- Fixed to a toy robot's upper arm, this part is the elbow's hinge and the gear that the forearm drives itself round, over 90°.
- Datum: elbow axis at the arm's middle plane; y up the upper arm, z outward.
- Forearm: a post on the axis, 4.4 mm thick at z = -5.2 and 4.8 mm at z = 8.8. Round it is a 15.7 mm room to z = ±5.45, then a 15.5 mm room out to z = ±8.8. The wires leave through the inner one, in which a 6.6 mm boss stands on the axis up to z = -5.5.
- Pinion in the forearm: 18 teeth, module 0.75, z = 5.5 to 8.5, axis 13.5 mm from the elbow's, up to 0.25 N m.
- Upper arm: two shells close from ±z on this part. Their openings are 8.92 mm wide and 10.4 mm deep at y = 13.3 to 14.8 and 19.6 to 20.8, and 7.4 mm wide at y = 16.7 to 17.9. These are the widths at z = ±5.2; at z = 0, where the shells meet, draft adds 0.13 mm.
- Collar under the upper arm: a 15.1 mm bore on the elbow axis, and a slot of 9.2 × 10.6 mm for what rises into the arm.
- Five wires of 0.65 mm pass from upper arm to forearm.
- Children pull and twist the arm.
- 60,000 a year.

At 13.5 mm centres an 18-tooth pinion calls for 18 teeth here too. The tooth force at stall is 250 N mm / 6.75 mm = 37 N. On a 3 mm face that gives about 37 / (3 × 0.75 × 0.31) = 53 MPa, too near the limit of unfilled plastics, so the part is moulded in PA6 with 30% glass.

The gear sits on the outer end of a 15 mm roll, and one bore runs through both on the forearm's post. It grows with the post, from 4.65 mm at the inner end to 4.98 mm at the gear's face, and clears it by 0.11 mm a side. A stem rises into the upper arm. Its draft takes it from 9 mm wide at the inner face to 8.75 mm at the outer, so in the 8.92 mm openings it is tight by 0.08 mm at the inner edge only, and has 0.17 mm of play from the middle outward. Side grooves 0.85 mm deep take the narrow bulkhead, which stops the arm from being pulled apart.

Roll and stem are hollow and open on the inner side. The wires lie round the 7.2 mm hub like a clock spring and then run up the stem, so bending the elbow only winds them a little. The hollow also keeps the roll's wall at 1.3 mm.

The part comes out of a plain two-part mould because its tooth tips are cut to 14.7 mm across. Draft narrows the roll to 14.75 mm under the gear, and full tips of 15 mm would overhang it by 0.13 mm a side and lock there. With the shorter tips the contact ratio with the pinion falls from 1.5 to 1.4, which is still enough.

The model, in CadQuery:

```python
"""Elbow link. The grey roll of the elbow, with the gear that the forearm's pinion runs round; the leads lie in its hollow."""

import math
import cadquery as cq

SIDES = (1, -1)  # left and right, outer and inner, or front and back

RIB_DRAFT = 0.7
PIN_DRAFT = 0.55
RIB = 1.2
BOSS_D = 4.4
UPPER_L = 36.5
KEY_RIB = -19.8
STEM_KEY = 0.8
ELBOW_R, ELBOW_HALF, STEM_HALF, STEM_TOP = 7.5, 5.2, 4.5, 21
ELBOW_MODULE, ELBOW_TEETH, ELBOW_FACE = 0.75, 18, 3
ELBOW_TIP_D = 14.7  # within the roll's narrow end, so that the teeth leave the mould
ELBOW_EAR_FLOOR = 8.8


def slab(x0, x1, y0, y1, z0, z1, draft=RIB_DRAFT):
    """The oblong at z0, which grows by the draft toward z1."""
    width, depth = abs(x1 - x0), abs(y1 - y0)
    growth = 2 * (z1 - z0) * math.tan(math.radians(draft))
    return (
        cq.Workplane("XY", origin=((x0 + x1) / 2, (y0 + y1) / 2, z0))
        .rect(width, depth)
        .workplane(offset=z1 - z0)
        .rect(width + growth, depth + growth)
        .loft(ruled=True)
    )


def post(d, z0, z1, draft=RIB_DRAFT):
    """A round of diameter d at z0, which grows by the draft toward z1."""
    height = z1 - z0
    end = d / 2 + height * math.tan(math.radians(draft))
    return cq.Workplane(obj=cq.Solid.makeCone(d / 2, end, height, cq.Vector(0, 0, z0)))


def polar(radius, degrees):
    return radius * math.cos(math.radians(degrees)), radius * math.sin(math.radians(degrees))


def gear(module, teeth, z0, z1):
    """Involute teeth of 20 degrees, thinned by 0.08 module, with a tooth on +x."""
    pitch = module * teeth / 2
    base, root, tip = pitch * math.cos(math.radians(20)), pitch - 1.25 * module, pitch + module
    involute = lambda r: math.degrees(math.tan(a := math.acos(min(base / r, 1))) - a)
    half = lambda r: math.degrees((math.pi / 2 - 0.08) / teeth) + involute(pitch) - involute(r)
    profile = cq.Workplane("XY", origin=(0, 0, z0)).moveTo(*polar(root, -half(root)))
    for k in range(teeth):
        at = 360 * k / teeth
        rise, fall = ([polar(r, at + s * half(r)) for r in (root, pitch, tip)] for s in (-1, 1))
        profile = (
            profile.threePointArc(rise[1], rise[2])
            .lineTo(*fall[2])
            .threePointArc(fall[1], fall[0])
            .lineTo(*polar(root, at + 360 / teeth - half(root)))
        )
    return profile.close().extrude(z1 - z0)


def link_body(wall=0.0):
    top = ELBOW_HALF - wall
    half = STEM_HALF - 1.7 * wall
    roll = post(2 * (ELBOW_R - wall), -ELBOW_HALF, top, -RIB_DRAFT)
    return roll.union(slab(-half, half, 0, STEM_TOP + wall, -ELBOW_HALF, top, -RIB_DRAFT))


tips = cq.Workplane("XY").transformed(rotate=(0, 0, 180 / ELBOW_TEETH)).circle(ELBOW_TIP_D / 2).extrude(10)
teeth = gear(ELBOW_MODULE, ELBOW_TEETH, ELBOW_HALF, ELBOW_HALF + 0.3 + ELBOW_FACE).intersect(tips)
hollow = link_body(1.3).cut(post(7.2, -ELBOW_HALF, ELBOW_HALF))

link = (
    link_body()
    .union(teeth)
    .cut(hollow)
    .cut(post(BOSS_D + 0.25, -ELBOW_HALF, ELBOW_EAR_FLOOR))
)

key = UPPER_L + KEY_RIB
for s in SIDES:
    link = link.cut(
        slab(s * (STEM_HALF - STEM_KEY - 0.05), s * 6, key - 0.08, key + RIB + 0.08, -ELBOW_HALF, ELBOW_HALF, PIN_DRAFT)
    )

result = link
```
